A satellite antenna stands at the rear of an outdoor rover and needs a cover that doesn't block its signal.

The antenna is a cylinder, 26 mm in diameter and 68 mm high, standing on the centre of a level steel disc of 54 mm diameter. The disc's top face is the datum. Three M3 screws come up through the disc, on a 40 mm circle. The disc is 5 mm thick and the screws are 10 mm long. The antenna's lead leaves below the disc, so nothing passes through the cover.

It will meet sun, rain, mud, branches and the odd knock in a van. It must come off so that the antenna can be changed. Nothing stands above it, but on one side screw heads come within 35 mm of the antenna's axis. We make 50 rovers a year, with one cover each.

Metal would shield the antenna, so the cover is PA12, which lets the signal through and stands knocks. Fifty a year don't pay for a mould, so it is sintered from nylon powder. That also lets the widest part sit above the foot without a split tool. Bare, this nylon turns brittle after long exposure to the sun and would then crack at a knock, so the outside is sprayed with a UV-resistant two-pack polyurethane paint, one without metal pigment, which would weaken the signal. The underside stays bare, which keeps paint out of the insert holes. Where branches scrape the paint through, it must be touched up.

It is a closed shell with 2.5 mm walls, open only at the bottom, where the disc closes it. The foot matches the disc at 54 mm. The body widens to 60 mm at 45 mm height, which stays more than 4 mm clear of the screw heads beside it, and narrows to 50 mm at the top, 106 mm up. The crown is rounded by 12 mm, so branches slide off and water runs away.

Three bosses, 12 mm high, grow into the wall at the foot and take melted-in M3 inserts in 4 mm holes, 8 mm deep. The screws reach 5 mm into them. The bosses stay 3 mm clear of the antenna.

The model, in build123d:

```python
"""Pod."""
# Sintered PA12; outside sprayed with UV-resistant two-pack polyurethane paint without metal pigment, underside bare

from build123d import *

SHELF_D = 54
POD_D, POD_TOP_D, POD_H, POD_FOOT, POD_WALL, POD_CROWN, POD_CIRCLE = 60, 50, 106, 45, 2.5, 12, 40
UP = (Align.CENTER, Align.CENTER, Align.MIN)

with BuildPart() as pod:
    with BuildSketch(Plane.XZ) as section:
        Polygon((0, 0), (SHELF_D / 2, 0), (POD_D / 2, POD_FOOT), (POD_TOP_D / 2, POD_H), (0, POD_H), align=None)
        fillet(section.vertices().group_by(Axis.Y)[-1].sort_by(Axis.X)[-1], POD_CROWN)
    revolve(axis=Axis.Z)
    offset(amount=-POD_WALL, openings=pod.faces().sort_by(Axis.Z)[0])
    with PolarLocations(POD_CIRCLE / 2 + 1, 3):  # insert bosses
        Cylinder(5, 12, align=UP)
    with PolarLocations(POD_CIRCLE / 2, 3):
        Cylinder(4 / 2, 8, align=UP, mode=Mode.SUBTRACT)

result = pod.part
```
